At a robot's shoulder, twelve countersunk screws sit round a joint seam, and coolant and swarf would collect in them. We want a soft cover that a fitter can move aside without opening the joint.

Datum: the joint's axis and the plane of the screws. The screws lie in a cylindrical seat 151 mm across. It begins at a fixed shoulder at z = −6. On the other side, at z = 6.25, the end face of the next housing turns past at up to 120° a second; the cover must not touch it. The skin on both sides is 156 mm across at the seam, and the cover should lie level with it. On the fixed side it stays under 159 mm for the 12 mm beyond the shoulder. On the turning side a branch of the housing juts out from about z = 9, too far for a cover to pass. No load acts on it except stray hands. Colour: blue. Make it for 300 a year.

An endless elastic band answers both wishes: it grips without fasteners, and can be stretched out of its seat. Silicone is soft enough for that. The branch bars the way over the turning housing, so the ring is pushed aside onto the fixed skin; to lie on 159 mm there, a 146 mm bore has to stretch by 9%.

A moulded ring would need its own tool. Cut from extruded tube, the ring needs only a simple die, and its width is set by the cut.

The free bore is 146 mm, 5 mm under the seat, so the ring pulls itself down over the screws, warm or cool. With only 1 mm it would grip just while the joint is cool: silicone grows by about 0.25 mm per metre and kelvin and the aluminium seat by 0.023, so 30 K of warmth uses up 1 mm, and a loose ring can drift against the turning face. Of the 5 mm, the same warmth leaves 4. The wall is 2.5 mm, the depth of the seat below the skin. Free, the outside measures 151 mm; stretched on, it comes up to about 156 and lies level.

Its free width is 11.9 mm, which the stretch draws in to 11.7. Pushed against the fixed shoulder, it ends at z = 5.7 and stays 0.55 mm from the turning face. So it covers the screws but doesn't seal the running gap; that has to be done behind it.

The part in CadQuery (millimetres):

```python
"""Shoulder ring."""

import cadquery as cq

RING_T = 2.5
RING_GRIP, RING_PLAY = 2.5, 0.1  # of the free ring: under its seat's radius and width; stretched on, the play is 0.3

r, width = 78, 12
free = r - RING_GRIP

result = (
    cq.Workplane("XY", origin=(0, 0, -width / 2))
    .circle(free)
    .circle(free - RING_T)
    .extrude(width - RING_PLAY)
)
```
